Each side wall of a pool skimmer's basket needs a filter that keeps back debris over 0.2 mm, such as hair and clumped pollen, and lets water through. Two go into each basket, so 40,000 a year.

The wall is polypropylene, 2 mm thick, and is injected over the filter at roughly 220 °C. Its windows fill a field 152 mm long and 42 mm high, in six columns and two rows with 4 mm bars between them. The plastic has to grip the filter all round that field. The flat part of the wall is about 170 x 55 mm.

The filter lies loose on a steel core before the mould shuts, and slides then press it flat. In use it carries only the weight of wet leaves, is rinsed under a hose and sits in chlorinated water.

Polyester monofilament cloth with 180 µm openings keeps back the 0.2 mm debris. Polyester melts at about 255 °C, so it survives the injected polypropylene, and the melt locks into its weave without glue.

The panel is 160 x 50 mm. That is 4 mm more than the window field on every side, enough for the wall to grip, and it still lies within the flat part. The bars between the windows hold it as well, so no free span is much larger than 20 mm and thin cloth will do: 0.3 mm, which leaves most of the 2 mm wall as solid plastic.

It is a plain rectangle, cut on a steel-rule die. The corners have a 3 mm radius, because a sharp corner frays and lifts when the mould closes. It is the same either way round, so it can't be laid in wrongly.

CAD program (CadQuery, mm):

```python
"""Side mesh."""

import cadquery as cq

MESH_T = 0.3
MESH_L = 160
SIDE_MESH_H = 50
MESH_R = 3
wide = MESH_L
high = SIDE_MESH_H

mesh = (
    cq.Workplane("XY")
    .rect(wide, high)
    .extrude(MESH_T)
    .edges("|Z")
    .fillet(MESH_R)
)

result = mesh
```
